Please design the plate that closes the top of a palletizing robot's steel pedestal and carries the robot, 1,000 mm above the floor.

Take the plate's centre as datum. The foot of the robot's base is 430 mm square and touches only outside Ø350. Eight M16 bolts come down at (±188, ±140) and (±140, ±188) and reach 20 mm below the seat. Two Ø12 dowels at (198, 90) and (−198, −90) locate the base and stay in your plate.

Underneath stand four legs of 100 mm square tube, centred at (±170, ±170). Each has a 10 mm gusset in the middle of both outer faces, reaching out to 250 mm from the datum.

The arm tilts the seat with up to 6,400 N m and twists it with 4,250 N m, or 6,700 N m in a crash. The seat must be flat within 0.2 mm once the pedestal is welded. We need 200 a year, for use indoors.

Welding to legs and gussets will pull the plate out of flat, so the seat has to be made afterwards. I laser-cut S235 at 25 mm and face it to 20 mm on the finished pedestal. The bolt and dowel holes are made after welding too, so they stay true to the seat.

The arm can point any way, so the worst bolt is the full 234 mm from the tilt's axis and takes 6,400,000 × 234 / 219,776 = 6.8 kN. The M16 threads go right through and hold over the full 20 mm.

The plate is 510 mm wide, which leaves 5 mm beyond the gusset ends for the weld. The corners are cut off by 45 mm and still clear the legs by more than 15 mm. A Ø300 opening in the middle, where the base does not bear, saves 11 kg. The outer edges of both faces are broken by 0.5 mm for the hands that lift it.

The part in FreeCAD (millimetres):

```python
"""Top plate."""

import FreeCAD as App
import Part
from FreeCAD import Vector

EDGE_BREAK = 0.5
TOP_W, TOP_T, TOP_CORNER = 510, 20, 45
PEDESTAL_HOLE = 300
FOOT_BOLT_AT, FOOT_DOWEL_AT = (188, 140), (198, 90)


def four(x, y):
    return [(x, y), (-x, y), (-x, -y), (x, -y)]


def eight(x, y):
    return four(x, y) + four(y, x)


def octagon(w, corner):
    a, b = w / 2, w / 2 - corner
    points = [Vector(x, y, 0) for x, y in ((a, b), (b, a), (-b, a), (-a, b), (-a, -b), (-b, -a), (b, -a), (a, -b))]
    return Part.Face(Part.makePolygon(points + points[:1]))


def bored(d, at=((0, 0),)):
    return [Part.makeCylinder(d / 2, TOP_T + 2, Vector(x, y, -1)) for x, y in at]


def rims(plate):
    """The outlines of a plate's two faces."""
    return [e for e in plate.Edges if abs(e.CenterOfMass.z - TOP_T / 2) > TOP_T / 2 - 0.01]


plate = octagon(TOP_W, TOP_CORNER).extrude(Vector(0, 0, TOP_T))  # faced after welding, flat within 0.2
corners = [e for e in plate.Edges if abs(e.CenterOfMass.z - TOP_T / 2) < 0.01]
plate = plate.makeFillet(10, corners)
plate = plate.makeChamfer(EDGE_BREAK, rims(plate))

TOP_TAPS = bored(16, eight(*FOOT_BOLT_AT))
FOOT_DOWELS = four(*FOOT_DOWEL_AT)[::2]
TOP_DOWELS = bored(12, FOOT_DOWELS)  # from the same jig as the base's

result = plate.cut(bored(PEDESTAL_HOLE) + TOP_TAPS + TOP_DOWELS)
Part.show(result)
```
